Two small infrared sensors look for holes ahead of a robot's front wheels. Each needs a bracket under a flat aluminium splash guard.

Datum is the guard's underside, midway between two M4 threads that are 20 mm apart across the robot. The sensor's lead goes up through a grommet 44 mm behind that point. The sensor has a body of 58 x 18 x 7 mm, long side across, and an M8 barrel 11 mm long with a nut 13 mm across flats. It weighs 14 g. It must look forward, 30° from straight down, with its barrel's end close under the grommet but clear of the guard.

The place is wet and gets gravel thrown at it. We make 600 brackets a year.

The sensor weighs next to nothing, so the bracket only has to hold an angle and survive stones. One strip of 1.5 mm 5052 sheet, cut by laser, bent once and powder coated, does both.

The flat leg is 34 mm wide, which puts the middle of each M4 screw 7 mm from the edge. The other leg runs backward and down at 30°, so a sensor square to it looks forward by the angle asked for.

Its 8.6 mm hole is 28 mm from the bend. There the tab has dropped far enough for the barrel and nut to fit above it, with about 4 mm between barrel and guard; at 20 mm they would touch. The lead then has a short way up to the grommet. The tab runs 11 mm past the hole's middle, so the nut sits fully on metal.

The sensor's hole is cut wide to leave room for powder. A coat of 0.06 to 0.12 mm on its wall leaves 8.48 to 8.36 mm, and an M8 barrel can measure 7.97 mm. A hole cut 8.2 mm would be left with 8.08 to 7.96 mm, and some barrels wouldn't go in.

CAD program (build123d, mm):

```python
"""Pit bracket. The origin is on the guard's underside at the bend, 10 mm behind the brief's datum; y runs forward and z up."""

import math
from build123d import *

PIT_BRACKET_T = 1.5
PIT_LEAN = 30
PIT_DOWN = 28
PIT_SCREWS = [(-10, 10), (10, 10)]
CLEARANCE = {3: 3.4, 4: 4.5, 5: 5.5, 6: 6.6, 8: 9}
UPSIDE_DOWN = Rot(180, 0, 0)


def bent_strip(line, t, plane=Plane.XY):
    """The section of a sheet along its middle line, bent with an inside radius of one thickness."""
    points = [Vector(*p) for p in line]
    ways = [(b - a).normalized() for a, b in zip(points, points[1:])]
    lefts = [Vector(-w.Y, w.X) for w in ways]
    mitres = [lefts[0], *[(a + b) / (1 + a.dot(b)) for a, b in zip(lefts, lefts[1:])], lefts[-1]]
    with BuildSketch(plane) as sketch:
        Polygon(*[p - m * t / 2 for p, m in zip(points, mitres)], *[p + m * t / 2 for p, m in zip(points[::-1], mitres[::-1])], align=None)
        for point, mitre, a, b in zip(points[1:], mitres[1:], ways, ways[1:]):
            inside = mitre * math.copysign(t / 2, a.cross(b).Z)
            fillet(sketch.vertices().sort_by_distance(point + inside)[0], t)
            fillet(sketch.vertices().sort_by_distance(point - inside)[0], 2 * t)
    return sketch.sketch


def holes(plane, spots, d, depth):
    """Holes that go in behind the plane."""
    with Locations(plane), Locations(*spots):
        Cylinder(d / 2, depth, align=(Align.CENTER, Align.CENTER, Align.MAX), mode=Mode.SUBTRACT)


def top(z):
    return Plane.XY.offset(z)


PIT_FACE = Plane(Pos(0, 0, -PIT_BRACKET_T / 2) * Rot(PIT_LEAN, 0, 0) * Pos(0, -PIT_DOWN, -PIT_BRACKET_T / 2) * UPSIDE_DOWN)

t = PIT_BRACKET_T
tip = PIT_FACE.from_local_coords((0, 11, -t / 2))
with BuildPart() as bracket:
    extrude(bent_strip([(tip.Y, tip.Z), (0, -t / 2), (PIT_SCREWS[0][1] + 7, -t / 2)], t, Plane.YZ), 17, both=True)
    holes(top(0), PIT_SCREWS, CLEARANCE[4], t)
    holes(PIT_FACE, [(0, 0)], 8.6, t)  # passes the M8 barrel once powder coated

result = bracket.part
```
